- Shields a drone's power board from spray while its sockets stay reachable; 400 a year.
- Board: 256 × 52 × 2.4 mm, 5 mm off a flat metal face 60 mm high. Datum: its centre.
- M3 screws through the board into the metal: (0, −4), (±123, −6), (±123, 11).
- Sockets 16 mm high, unless noted:
  - 18 × 18, 28 high: (±16, 3)
  - 27 × 14: (±30, −16), (±62, −16)
  - round 14: (±108, ±16), (88, 16)
  - round 12: (−53, 17), (−37, 17), (37, 17), (53, 17), (69, 17), (0, −17), (±88, −17)
  - 28 × 10: (−80, 17)
- Square and oblong sockets have their +x +y corner cut by 3 mm.
- Any socket may stand 0.6 mm off its place.
- Sealant may close the gaps.

Twenty sockets must come through one lid, each up to 0.6 mm out of place. Every window therefore follows its socket's outline with 0.7 mm all round. On the inside it widens by a short chamfer, so the lid finds all sockets as it goes on. Silicone fills the gaps.

The lid's outside lies 13.1 mm above the board, so the 16 mm sockets stand 2.9 mm proud and their plugs seat fully. The sides pass the board with 0.6 mm to spare and run down to the metal face, where a bead of silicone seals the rim. At the foot the hood is 57.4 mm high, inside the 60 mm face.

Five hollow posts stand on the board. The board's own M3 screws run through them and hold hood and board together. Their bores lead down to the board, so silicone goes under the screw heads too. The hood is moulded in clear polycarbonate, tough at a 2 mm wall, with 1° of draft on its sides; water or a burnt fuse shows without breaking the seal.

The model, in build123d:

```python
"""Power hood. The origin is the middle of the board's underside, which faces the metal; z points away from the metal."""

import math
from functools import cache
from build123d import *

CUT = Mode.SUBTRACT


def sin(a):
    return math.sin(math.radians(a))


def tan(a):
    return math.tan(math.radians(a))


def outline(points):
    """A flat face through (x, y) or (x, y, corner radius)."""
    corners = []
    for a, p, b in zip(points[-1:] + points[:-1], points, points[1:] + points[:1]):
        here = Vector(*p[:2])
        back, on = (Vector(*a[:2]) - here).normalized(), (Vector(*b[:2]) - here).normalized()
        if len(p) < 3 or not p[2]:
            corners.append((here, None, here))
            continue
        half = back.get_angle(on) / 2
        run = p[2] / tan(half)
        corners.append((here + back * run, here + (back + on).normalized() * (p[2] / sin(half) - p[2]), here + on * run))
    edges = []
    for (start, middle, end), after in zip(corners, corners[1:] + corners[:1]):
        if middle is not None:
            edges.append(Edge.make_three_point_arc(start, middle, end))
        if (after[0] - end).length > 1e-6:
            edges.append(Edge.make_line(end, after[0]))
    return Face(Wire(edges))


def inset(points, t):
    """The same outline, t further in."""
    turn = math.copysign(1, sum(a[0] * b[1] - a[1] * b[0] for a, b in zip(points, points[1:] + points[:1])))
    out = []
    for a, p, b in zip(points[-1:] + points[:-1], points, points[1:] + points[:1]):
        u, v = Vector(p[0] - a[0], p[1] - a[1]).normalized(), Vector(b[0] - p[0], b[1] - p[1]).normalized()
        move = Vector(-u.Y - v.Y, u.X + v.X) * (turn * t / (1 + u.dot(v)))
        radius = [max(p[2] - t * math.copysign(1, u.cross(v).Z * turn), 0.5)] if len(p) > 2 and p[2] else []
        out.append((p[0] + move.X, p[1] + move.Y, *radius))
    return out


def box(x0, x1, y0, y1, r=0):
    return [(x0, y0, r), (x1, y0, r), (x1, y1, r), (x0, y1, r)]


SKETCH_PLANES = {"X": (Plane.YZ, 1), "Y": (Plane.XZ, -1), "Z": (Plane.XY, 1)}


def sketch(axis, points, level):
    """An outline square to an axis: (y, z) across X, (x, z) across Y, (x, y) across Z."""
    plane, way = SKETCH_PLANES[axis]
    return plane.offset(level * way) * outline(points)


def pad(axis, points, start, end, mode=Mode.ADD, draft=0):
    """Extrudes an outline along an axis; with draft it narrows toward the end."""
    if draft:
        wires = [sketch(axis, p, level).outer_wire() for p, level in ((points, start), (inset(points, abs(end - start) * tan(draft)), end))]
        return add(Solid.make_loft(wires, ruled=True), mode=mode)
    way = Vector(*(math.copysign(1, end - start) * (k == axis) for k in "XYZ"))
    return extrude(sketch(axis, points, start), abs(end - start), dir=way, mode=mode)


def turned(profile, mode=Mode.ADD, place=Location()):
    """Revolves (r, z) or (r, z, corner radius) about z."""
    return add(place * Solid.revolve(sketch("Y", profile, 0), 360, Axis.Z), mode=mode)


BOARD_CORNER = 2
POST_H = 5
POWER_BOARD, POWER_BOARD_SCREWS = (256, 52, 2.4), [(0, -4), *((x, y) for x in (-123, 123) for y in (-6, 11))]


def keyed(size):
    """The outline of a socket: round, or oblong with one corner cut."""
    w, d = size[0] / 2, size[1] / 2
    return box(-w, w, -d, d, w) if len(set(size[:2])) == 1 and size != BUS_TERMINAL else [(-w, -d, 1), (w, -d, 1), (w, d - 3, 1), (w - 3, d, 1), (-w, d, 1)]


BUS_TERMINAL, MOTOR_SOCKET, POWER_SOCKET, SIGNAL_SOCKET, LINK_SOCKET = (18, 18, 28), (27, 14, 16), (14, 14, 16), (12, 12, 16), (28, 10, 16)
BUS_TERMINALS = [(-16, 3), (16, 3)]
MOTOR_SOCKETS = [(x, -16) for x in (-62, -30, 30, 62)]
LEFT_RIGHT = {"left": 1, "right": -1}
PACK_OUTLETS = {**{f"{side} {unit}": (-sx * 108, y) for side, sx in LEFT_RIGHT.items() for unit, y in (("atomiser", 16), ("pump", -16))}, "power module": (88, 16)}
REAR_SOCKETS = {**{name: (x, 17) for name, x in (("left switch", -53), ("left controller", -37), ("battery", 37), ("right controller", 53), ("right switch", 69))}, **{name: (x, -17) for name, x in (("flow meter", -88), ("radar", 0), ("terrain radar", 88))}}
REAR_LINK = (-80, 17)
POWER_PORTS = [(size, p) for size, group in ((BUS_TERMINAL, BUS_TERMINALS), (MOTOR_SOCKET, MOTOR_SOCKETS), (POWER_SOCKET, PACK_OUTLETS.values()), (SIGNAL_SOCKET, REAR_SOCKETS.values()), (LINK_SOCKET, [REAR_LINK])) for p in group]
HOOD_WALL = 2
POWER_HOOD_TOP = 15.5
HOOD_GAP, HOOD_LEAD_IN = 0.7, 0.8  # round each socket, which may stand 0.6 off its place


def hood_body(size, foot, top, wall=0):
    with BuildPart() as body:
        pad("Z", inset(box(-size[0] / 2, size[0] / 2, -size[1] / 2, size[1] / 2, BOARD_CORNER), wall - HOOD_WALL - 0.7), foot, top - wall, draft=1)
    return body.part


def board_hood(size, screws, ports, foot, top):
    """It shuts a board in against the metal behind it, bedded in silicone at its rim and round each socket."""
    with BuildPart() as hood:
        add(hood_body(size, foot, top))
        add(hood_body(size, foot, top, HOOD_WALL), mode=CUT)
        for p in screws:
            turned([(0, size[2]), (3.2, size[2]), (3.35, top - 1), (0, top - 1)], place=Pos(*p))
            turned([(0, 0), (1.85, 0), (1.7, top), (0, top)], CUT, Pos(*p))
        for socket, (x, y) in ports:
            window = [(x + u, y + v, r) for u, v, r in inset(keyed(socket), -HOOD_GAP)]
            pad("Z", window, top - HOOD_WALL, top, CUT)
            pad("Z", window, top - HOOD_WALL + HOOD_LEAD_IN, top - HOOD_WALL, CUT, draft=-30)
    return hood.part


@cache
def make_power_hood():
    return board_hood(POWER_BOARD, POWER_BOARD_SCREWS, POWER_PORTS, -POST_H, POWER_HOOD_TOP)


result = make_power_hood()
```
